Fitters connect a motor's cables under this hood, and open it again with a screwdriver. Heights count from the top of the base plate, places from its centre.

The hood is held by four M4 pan-head screws on a 50 mm square, heads 8 mm across, with toothed washers under them. A 1.5 mm rubber gasket lies between hood and base. Terminals and their leads fill 35 mm along the motor and 37 mm across it, up to 24 mm high.

One side takes two M16 × 1.5 cable glands with 8 mm of thread, side by side. Each measures 20 mm over its corners and must turn freely past the other. The opposite side takes one M10 × 1 gland with 5 mm of thread.

IP54 in oil mist. The hood must be earthed through its own joint. 2,000 a year.

Two glands of 20 mm each set the width of the front wall. I put them 21 mm apart, so they pass with 1 mm between them, on a wall that juts out 3.5 mm. The hood is 61 mm across and 27 mm high, with 24.5 mm of room inside plus the gasket.

Die casting in A380 gives thin walls with local thickness where threads need it: 2.5 mm in general, 6.5 mm behind the M16 glands and 4.5 mm behind the M10. The walls draft 2 degrees, and the gland holes are drilled and tapped afterwards.

The walls are notched at the corners to let the screws stand outside the sealed room. Each screw sits in an ear 5.5 mm high, in a well with a 2 mm floor that shelters its head. Pads 1.15 mm high under the ears stop the gasket's squeeze. Pads and well floors stay unpainted for the earth.

The model, in CadQuery:

```python
"""Terminal hood. The origin lies midway between its four screws, level with its rim: 1.15 mm above the top of the base plate."""

import math
import cadquery as cq

CLEAR = {3: 3.4, 4: 4.5, 5: 5.5, 6: 6.6}
GASKET_GAP = 1.15
BOX_PAD_D = 7.5
BOX_SCREW_SPAN = 50
GLAND_JUT = 3.5
HOOD_HALF, HOOD_H, HOOD_NOTCH, HOOD_WALL, HOOD_DRAFT, HOOD_EDGE, GLAND_WALL = 30.5, 27, 20.7, 2.5, 2, 1.4, 6.5
HOOD_EAR, EAR_FLOOR, EAR_WELL_D = 5.5, 2, 8.3
HOOD_BACK_WALL, HOOD_GLAND_D = 4.5, 10
GLAND_SPAN, GLAND_Z, HOOD_HOLE_Y, HOOD_HOLE_Z = 21, 14.5, 11, 11.5
GLAND_WALL_EDGE = 1.5


def tan(degrees):
    return math.tan(math.radians(degrees))


def polar(radius, degrees):
    return radius * math.cos(math.radians(degrees)), radius * math.sin(math.radians(degrees))


def square_of(span):
    return [(a * span / 2, b * span / 2) for a, b in ((1, 1), (-1, 1), (-1, -1), (1, -1))]


def outline(points, z=0):
    """A closed wire at height z through points (x, y, radius), rounded at each corner."""
    wire = cq.Wire.makePolygon([cq.Vector(x, y, z) for x, y, _ in points], close=True)
    for radius in sorted({p[2] for p in points}):
        corners = [v for v in wire.Vertices() if any(p[2] == radius and math.dist(p[:2], (v.X, v.Y)) < 1e-5 for p in points)]
        wire = wire.fillet2D(radius, corners)
    return wire


BOX_SCREWS = square_of(BOX_SCREW_SPAN)


def wall_plane(reach, angle, along, z, draft):
    """A plane on a drafted wall that faces the way angle and stands at reach where z = 0."""
    out, side = cq.Vector(*polar(1, angle)), cq.Vector(*polar(1, angle + 90))
    origin = out * (reach - z * tan(draft)) + side * along + cq.Vector(0, 0, z)
    return cq.Plane(origin=origin, xDir=side, normal=out + cq.Vector(0, 0, tan(draft)))


GLAND_SEATS = wall_plane(HOOD_HALF + GLAND_JUT, 180, 0, GLAND_Z, HOOD_DRAFT)
HOOD_HOLE = wall_plane(HOOD_HALF, 0, HOOD_HOLE_Y, HOOD_HOLE_Z, HOOD_DRAFT)


def at_screws(shape):
    return cq.Workplane("XY").pushPoints(BOX_SCREWS).eachpoint(lambda loc: shape.moved(loc))


def hood_outline(inset, round_in, round_out, jut=GLAND_JUT):
    """The hood's walls, notched at each corner for a screw; the gland wall juts out, and its edges are tighter so that the glands seat."""
    half, notch = HOOD_HALF - inset, HOOD_NOTCH - inset
    corners = [(a * u - b * v, b * u + a * v, r) for a, b in ((1, 0), (0, 1), (-1, 0), (0, -1)) for u, v, r in ((half, notch, round_out), (notch, notch, round_in), (notch, half, round_out))]
    return [(x - jut, y, GLAND_WALL_EDGE) if jut and x == -half else (x, y, r) for x, y, r in corners]


def hood_room(inset):
    """The room in the hood; its front and back walls are thick enough for the glands' threads."""
    half, notch, front = HOOD_HALF - HOOD_WALL - inset, HOOD_NOTCH - HOOD_WALL - inset, GLAND_WALL + inset - HOOD_HALF - GLAND_JUT
    side = [(HOOD_HALF - HOOD_BACK_WALL - inset, notch, 1.5), (notch, notch, 5.2), (notch, half, 2), (-notch, half, 2), (-notch, notch + 0.3, 7), (front, notch + 0.3, 1.5)]
    return side + [(u, -v, r) for u, v, r in side[::-1]]


def terminal_hood_casting():
    lean = HOOD_H * tan(HOOD_DRAFT)
    walls = cq.Solid.makeLoft([outline(hood_outline(0, 4.5, 2.6)), outline(hood_outline(lean, 4.5 + lean, 2.6 - lean), HOOD_H)], True)
    hood = cq.Workplane(obj=walls).faces(">Z").edges().chamfer(HOOD_EDGE)

    ears = (
        cq.Workplane("XY", origin=(-GLAND_JUT / 2, 0, 0))
        .placeSketch(cq.Sketch().rect(2 * HOOD_HALF + GLAND_JUT, 2 * HOOD_HALF).vertices().fillet(5.5))
        .extrude(HOOD_EAR, taper=HOOD_DRAFT)
    )
    pad = cq.Solid.makeCone(BOX_PAD_D / 2 - 0.1, BOX_PAD_D / 2, GASKET_GAP, cq.Vector(0, 0, -GASKET_GAP))
    # each screw's head lies sunk in its ear
    well = cq.Solid.makeCone(EAR_WELL_D / 2 - 0.1, EAR_WELL_D / 2 + 0.1, HOOD_EAR - EAR_FLOOR, cq.Vector(0, 0, EAR_FLOOR))

    height = HOOD_H - HOOD_WALL
    room = cq.Solid.makeLoft([outline(hood_room(0)), outline(hood_room(height * tan(HOOD_DRAFT)), height)], True)
    room = cq.Workplane(obj=room).faces(">Z").edges().fillet(1)

    return hood.union(ears).union(at_screws(pad)).cut(at_screws(well)).cut(room)


screw_holes = cq.Workplane("XY").pushPoints(BOX_SCREWS).circle(CLEAR[4] / 2).extrude(HOOD_H, both=True)
# M16 x 1.5
gland_holes = (
    cq.Workplane(GLAND_SEATS)
    .pushPoints([(-GLAND_SPAN / 2, 0), (GLAND_SPAN / 2, 0)])
    .circle(8)
    .extrude(GLAND_WALL + 1, both=True)
)
# M10 x 1
back_hole = cq.Workplane(HOOD_HOLE).circle(HOOD_GLAND_D / 2).extrude(HOOD_BACK_WALL + 1, both=True)

result = terminal_hood_casting().cut(screw_holes).cut(gland_holes).cut(back_hole)
```
